A robot joint reads its angle from a magnet on the inner end of its steel output shaft, and this part holds that magnet. The shaft's end has a 6.0 mm bore, 5 mm deep. The magnet is a disc of 6 × 2 mm, magnetised across its diameter; its outer face must stand 2.5 mm beyond the shaft's end, facing a sensor chip. A bearing ring with a 10 mm bore reaches 0.3 mm past that end and is pressed on the shaft over the same length as the bore. Load is negligible, speed below 40 rpm, but the magnet must never shift. Each year 3,000 are needed.

Steel behind the magnet would draw its field away from the chip, so the carrier is brass, which is not magnetic. It keeps 0.5 mm between magnet and shaft.

The head is 7.6 mm across and 2.5 mm high, with a pocket of 6.05 × 2 mm. The magnet then ends flush at the required height, inside a 0.78 mm wall. The head stays well within the 10 mm ring. Its shoulder stops on the shaft's end and sets the height without a gauge.

The stem is 5.95 mm thick and 4 mm long, and is glued. A press fit would swell the shaft just where the bearing ring sits. The 0.05 mm of play in bore and pocket is room for the glue.

C360 turns cleanly: first the stem from the bar, then the pocket with the part held by its stem, so both share one axis. Tumbling takes off the burrs.

The part in CadQuery (millimetres):

```python
"""Magnet carrier. Z = 0 is the shoulder that stops on the shaft's end."""

import cadquery as cq

LEAD_IN = 0.3
SHAFT_BORE_D = 6
CARRIER_D, CARRIER_L, CARRIER_STEM_L = 7.6, 2.5, 4
MAGNET_D, MAGNET_L, GLUE_GAP = 6, 2, 0.05

carrier = (
    cq.Workplane("XY")
    .circle(CARRIER_D / 2)
    .extrude(-CARRIER_L)
    .faces("<Z")
    .edges()
    .chamfer(LEAD_IN)
    .faces(">Z")
    .workplane()
    .circle((SHAFT_BORE_D - GLUE_GAP) / 2)
    .extrude(CARRIER_STEM_L)
    .faces(">Z")
    .edges()
    .chamfer(LEAD_IN)
    .faces("<Z")
    .workplane()
    .hole(MAGNET_D + GLUE_GAP, MAGNET_L)
)

result = carrier
```
